The far end of a transfer cart's frame has to be closed below the deck. This member also bears an emergency stop station and the towing lugs.

From the deck's underside (z = 0) and the cart's middle (x = 0):
- The side rails' outer faces are at x = ±1010; the rails end against this member.
- The removable covers below start at z = -188.
- The stop station sits at x = 0, z = -71. It has a 20 mm cable spigot and two M5 × 12 screws at x = ±46, through a 4 mm foot. The space behind is closed once welded.
- Two towing lugs, 20 thick and 140 high, stand at x = ±165, centred on z = -93. Deck stringers, 14 thick and 140 deep, end behind them on the same lines. Each lug pulls with about 8 kN when a loaded cart is towed up a ramp.

Seen from outside. 40 a year.

Towing is the only real load, and the stringers stand right behind the lugs. The pull passes straight through the plate's thickness: 8000 / (14 × 117) = 5 MPa where lug and stringer overlap. The plate hardly bends, so it can be a plain flat one without ribs.

I choose 14 mm S235, 2020 mm long and 186 mm high. It covers the ends of both rails and stops 2 mm above the covers, so these come off freely.

The stop station's screws cannot have nuts, because the box behind is closed. They go into M5 threads in the plate, where 12 - 4 = 8 mm of engagement is plenty. The spigot gets a 20.5 mm hole. It is laser cut with the outline; the two small holes are drilled and tapped.

The part in CadQuery (millimetres):

```python
"""Rear end web: x across the cart, y up, z inward from the outer face. The origin is the plate's middle, 93 below the deck's underside."""

import cadquery as cq

SIDES = (-1, 1)
DECK_TOP = 995
PLATE = 14
UNDER = DECK_TOP - PLATE
BEAM_X = 1010
SEAM = 795
STATION_D = 20
STATION_HOLES = [(s * 46, 0) for s in SIDES]
SHALLOW_LAP = 910

END_STATION = SHALLOW_LAP - (UNDER + SEAM) / 2  # the stop station's height above the plate's middle
END_STATION_HOLES = [(x, END_STATION + z) for x, z in STATION_HOLES]
width = 2 * BEAM_X
length = UNDER - SEAM
t = PLATE

result = (
    cq.Workplane("XY")
    .rect(width, length)
    .pushPoints([(0, END_STATION)])
    .circle((STATION_D + 0.5) / 2)
    .pushPoints(END_STATION_HOLES)
    .circle(5 / 2)
    .extrude(t)
)
```
